Our robot's laser scanner looks out of a slot round its front. Design the slot's ceiling and back wall in one; 150 a year. Millimetres: x left, y aft from mid-robot, z from the floor.

The slot must be clear from z 127 to 171, ahead of y -145. Below is a flat plate, top at z 127, with M6 screws into posts at (±195, -129). A front band, 477.6 wide inside with R78.8 corners, reaches y -287 outside. Behind y -148, keep between two side plates with inner faces at x ±235. They are C-shaped and carry the head, under 2 kg: their arms reach ahead to y -213, over the ceiling and under the flat plate.

A lifting plate's lip, 2 thick, dips to z 166 along x ±220 and across y -218; give it 2 all round.

On the ceiling: M5 studs (±112, -276); M3 studs for lamps (±218.9, -234.5), (±187.5, -265.9). Screws below are driven through it at (±137, -272), (±42, -255), (0, -200).

A ceiling, a wall and a foot make a Z, so two bends in one laser-cut sheet give all three. I use 2 mm DC01, which bends cleanly and can be welded to the plate below and to the side plates.

The ceiling lies at z 171 to 173 and leaves the full 44 mm of slot. Its outline follows the inside of the band. Behind y -148 it narrows to fit between the side plates. The foot runs back to y -118 and takes the M6 screws.

The lip needs a U-shaped slit 6 mm wide, which also notches the wall down to z 163 where it crosses, 3 mm below the lip. At its two corners the slit is R6 outside, on the same centre as the lip's R4 bend, which leaves the 2 mm asked for. R7 corners would leave only 1.6 mm, 0.4 short. Outside the slit, only a 12 mm strip at each end joins the ceiling to the wall, so the front of the head relies on the side plates.

Five 13 mm holes let screws and driver through. The ceiling's cut edges are broken by 0.2 mm.

CAD program (FreeCAD, mm):

```python
"""Slot hood. Ceiling and back wall of the scanner's slot; the origin lies under the wall."""

import math

import FreeCAD as App
import Part
from FreeCAD import Vector

WIDTH, LENGTH, HEIGHT, CORNER_R = 480, 574, 220, 80
SLOT_Z = 127
BAND_Z = 171
VISOR_Y = -145  # the slot, and the covers above and below it, end here
PLATE_W = 444
PLATE_L = 440
SIDES = (1, -1)  # left, right


def both(*spots):
    """Each spot on the left and on the right."""
    return [(side * x, *rest) for x, *rest in spots for side in SIDES]


def shifted(spots, x, y):
    return [(x + u, y + v) for u, v in spots]


def circle(d, count, start=0):
    turns = [math.radians(start + 360 * k / count) for k in range(count)]
    return [(d / 2 * math.cos(t), d / 2 * math.sin(t)) for t in turns]


HEAD_POSTS = both((112, -276))
SLOT_SCREWS = both((137, -272))
BRUSHED = 0.2  # what brushing takes off the cut edges of the thin covers
SKIN_T = 1.2
SHEET_T = 2
BRACKET_T = 3
CLEAR = {3: 3.4, 4: 4.5, 5: 5.5, 6: 6.6, 8: 9}  # ISO 273
HALF_W, HALF_L = WIDTH / 2, LENGTH / 2
CORNER_X, CORNER_Y = HALF_W - CORNER_R, HALF_L - CORNER_R
INNER_Y = HALF_L - SKIN_T
STROKE = 50
PLATE_T = 6
LIP_H, LIP_INSET, LIP_PLAY = STROKE - 2, 1, 2  # fully raised, the lip still reaches through the robot's top cover
LIP_Z = HEIGHT - PLATE_T - LIP_H
HOOD_POSTS, HOOD_REAR = both((195, -129)), -118
CHEEK_X = 236.5
CEILING = BAND_Z + SHEET_T  # top of the slot's hood
LAMP_SCREWS = [*circle(130, 1, 20), *circle(130, 1, -20)]
SCANNER_Y = -243
LEVEL_SCREWS = [*both((42, -12)), (0, 43)]
LIP_X, LIP_Y = (size / 2 - LIP_INSET - SHEET_T / 2 for size in (PLATE_W, PLATE_L))
LIP_R = 2 * SHEET_T  # outside of the lip's bends


def zed(top, foot, height, t):
    """The outline of a Z-shaped sheet, with sharp corners."""
    return [
        (-top, height), (t / 2, height), (t / 2, t), (foot, t),
        (foot, 0), (-t / 2, 0), (-t / 2, height - t), (-top, height - t),
    ]


HOOD_WALL_Y = VISOR_Y + SHEET_T / 2
HOOD_LINE = zed(INNER_Y + HOOD_WALL_Y, HOOD_REAR - HOOD_WALL_Y, CEILING - SLOT_Z, SHEET_T)


def block(size, x=0, y=0, z=0, r=0):
    """A box standing on a point, with rounded upright edges."""
    box = Part.makeBox(*size, Vector(x - size[0] / 2, y - size[1] / 2, z))
    if r:
        box = box.makeFillet(r, [e for e in box.Edges if e.BoundBox.ZLength > size[2] / 2])
    return box


def holes(part, d, spots):
    return part.cut([Part.makeCylinder(d / 2, HEIGHT + 2, Vector(x, y, -1)) for x, y in spots])


def bent(line, t, width):
    """A Z-shaped sheet with rounded bends, centred on the YZ plane."""
    points = [Vector(-width / 2, y, z) for y, z in line]
    sheet = Part.Face(Part.makePolygon(points + points[:1])).extrude(Vector(width, 0, 0))
    for r, corners in ((t, (line[2], line[6])), (2 * t, (line[1], line[5]))):
        middles = [Vector(0, y, z) for y, z in corners]
        bends = [e for e in sheet.Edges if any((e.CenterOfMass - m).Length < 0.01 for m in middles)]
        sheet = sheet.makeFillet(r, bends)
    return sheet


def outline(inset, height, y=0, z=0):
    """The body's plan, set in all round."""
    return block((WIDTH - 2 * inset, LENGTH - 2 * inset, height), 0, y, z, CORNER_R - inset)


def corner_lights(y, z):
    """The places of the two lights at one end; their X points out through the corner."""
    return [
        App.Placement(
            Vector(side * CORNER_X, y, z),
            App.Rotation(Vector(0, 0, 1), math.degrees(math.atan2(math.copysign(1, y), side))),
        )
        for side in SIDES
    ]


def clear_shell(part, y):
    """Narrows a plate behind y, where it lies between the side plates."""
    size = (2 * (HALF_W - CHEEK_X) + BRACKET_T, LENGTH, HEIGHT)
    return part.cut([block(size, x, y + HALF_L) for x, _ in both((HALF_W, 0))])


brushed = True

slit = SHEET_T + 2 * LIP_PLAY
slit_z = LIP_Z - 3 - SLOT_Z


def is_cut_edge(edge):
    """Whether an edge runs round the ceiling or along the lip's slit."""
    c = edge.CenterOfMass
    if c.y < -slit:
        return edge.BoundBox.ZLength < 0.01
    # in the wall, all but the inner corners at the slit's bottom
    return abs(abs(c.x) - LIP_X) < slit / 2 + 0.1 and c.z > slit_z - 0.1 and abs(c.y) > 0.1


hood = bent(HOOD_LINE, SHEET_T, WIDTH)
hood = hood.common(outline(SKIN_T, HEIGHT, -HOOD_WALL_Y))
hood = clear_shell(hood, -4)
lip = block(
    (2 * LIP_X + slit, 2 * LIP_Y + slit, LIP_H), 0, -HOOD_WALL_Y, slit_z, LIP_R + LIP_PLAY
)  # keeps the play round the lip's bends
lip = lip.cut(block((2 * LIP_X - slit, 2 * LIP_Y - slit, LIP_H), 0, -HOOD_WALL_Y, slit_z, 1))
hood = hood.cut(lip).removeSplitter()  # the lip dips through
if brushed:
    hood = hood.makeChamfer(BRUSHED, [e for e in hood.Edges if is_cut_edge(e)])
hood = holes(hood, CLEAR[6], shifted(HOOD_POSTS, 0, -HOOD_WALL_Y))
hood = holes(hood, 5, shifted(HEAD_POSTS, 0, -HOOD_WALL_Y))
driver_d = 13
hood = holes(
    hood, driver_d, shifted(SLOT_SCREWS + shifted(LEVEL_SCREWS, 0, SCANNER_Y), 0, -HOOD_WALL_Y)
)  # ways for screws and driver
if brushed:
    rims = [e for e in hood.Edges if isinstance(e.Curve, Part.Circle) and abs(e.Curve.Radius - driver_d / 2) < 0.001]
    hood = hood.makeChamfer(BRUSHED, rims)
lamp_spots = [
    lamp.multVec(Vector(x, y, 0)) for lamp in corner_lights(-CORNER_Y - HOOD_WALL_Y, 0) for x, y in LAMP_SCREWS
]
hood = holes(hood, 3, [(spot.x, spot.y) for spot in lamp_spots])

result = hood
Part.show(result)
```
